A drive wheel's fixed axle lies in a slot that is open at the bottom of an aluminium carrier. The part wanted here closes that slot and clamps the axle.

- Axle: 15 mm, with two flats 13 mm apart; the lower flat faces the part and stands 0.5 mm below the carrier's foot.
- Carrier foot: 50 mm long, 24 mm thick, with two M6 threads 15 mm either side of the axle's centre.
- Each screw is tightened to about 9 kN.
- The wheel carries 200 N, 42.5 mm to one side of the carrier's middle, and gives up to 12 N m of torque.
- There is 25 mm of room below the axle's flat, screw heads included.
- A technician removes it from below to change a wheel. Floor water can reach it.
- Quantity: 2,000 a year.

The clamp force must go into the axle's flat and not into the carrier's foot, so the cap is a plain straight bar that bridges the 0.5 mm gap.

Its size follows from bending. The flat is 7.5 mm wide, so each 9 kN screw acts on a lever of about 13.1 mm, which gives 118 N m at mid-length. A bar 24 mm wide and 9.53 mm thick has a section modulus of 363 mm³, so the stress is 325 MPa. S355 takes that, while S235 would yield. The bar bends only about 0.03 mm and stays clear of the foot.

It is laser-cut to the foot's 50 x 24 mm outline with 3 mm corners. The two 6.6 mm holes are drilled, then it is tumbled and zinc-plated against floor water. With M6 heads it takes under 16 mm of the room.

The part in build123d (millimetres):

```python
"""Axle cap."""

from build123d import *

HEAVY_T = 9.53
CLEAR = {3: 3.4, 4: 4.5, 5: 5.5, 6: 6.6, 8: 9}  # ISO 273 medium
SIDES = (-1, 1)
CARRIER_W = 24
CAP_L = 50
CAP_PITCH = 30


def drill(places, d, plane=Plane.XY, depth=None):
    """Holes square to a plane: right through, or so deep each way."""
    with Locations(*[plane.location * Location(p) for p in places]):
        Cylinder(d / 2, 2 * (depth or 2000), mode=Mode.SUBTRACT)


with BuildPart() as cap:
    with BuildSketch():
        RectangleRounded(CAP_L, CARRIER_W, 3)
    extrude(amount=HEAVY_T)
    drill([(e * CAP_PITCH / 2, 0) for e in SIDES], CLEAR[6])

result = cap.part
```
